Stiffener for the flat 3 mm stainless walls of a switchgear gas tank. Each tank has eleven: five on the outside of the roof and three on the inside of each end wall. That makes 3300 a year.

- Spans from the tank's front wall to its back wall, 494 mm between their inner faces.
- Holds a strip of wall that is 215 mm wide on average at the worst place.
- Gas pressure 0.055 MPa when hot, without lasting bend. Once in its life 0.2 MPa, when a disc bursts; it may then yield, but not break.
- At the height of the end walls' ribs, the nearest live bar runs 65 mm from the wall's inner face. 35 mm of gas must remain.
- The tank is evacuated before it is filled with SF6, so no air may stay trapped. The air outside then presses on the walls with 0.1 MPa, which must leave no lasting bend either.
- It must not spoil the gas in 30 years.

Stock channel only needs sawing to length, which suits 3300 pieces. I take 60 × 25 × 3 in stainless 304, like the wall, and weld it on by its legs, so that wall and rib form a box.

Rib and wall together have a section modulus of about 4.9 cm³. When the disc bursts, the moment is 0.2 × 215 × 494² / 8 = 1.31 kN m, which gives 268 MPa. That is past yield but about half the steel's strength, and it happens once. With hot gas it is 74 MPa. While the tank is evacuated it is 134 MPa the other way, still under the yield point of about 210 MPa.

The height of 25 mm leaves 40 mm to the live bars. A channel 40 mm high would leave only 25.

The rib is 490 mm long, 2 mm short of the wall at each end. It drops in without fitting, and its open ends let the air out when the tank is evacuated.

The part in build123d (millimetres):

```python
"""Cross rib."""

from build123d import *

TANK_T = 3
TANK_Y = 240
TANK_BACK = 737
LIGHT_RIB = (60, 25, 3)
RIB_GAP = 2  # from the end of a rib to the next wall or rib
CUT = Mode.SUBTRACT


def rect(x0, x1, y0, y1, r=0, mode=Mode.ADD):
    with Locations(((x0 + x1) / 2, (y0 + y1) / 2)):
        if r:
            RectangleRounded(abs(x1 - x0), abs(y1 - y0), r, mode=mode)
        else:
            Rectangle(abs(x1 - x0), abs(y1 - y0), mode=mode)


section = LIGHT_RIB
span = TANK_BACK - TANK_Y - TANK_T

w, h, t = section
with BuildPart() as channel:
    with BuildSketch(Plane.YZ):
        rect(-w / 2, w / 2, 0, h)
        rect(t - w / 2, w / 2 - t, 0, h - t, mode=CUT)
    extrude(amount=span / 2 - RIB_GAP, both=True)

result = channel.part
```
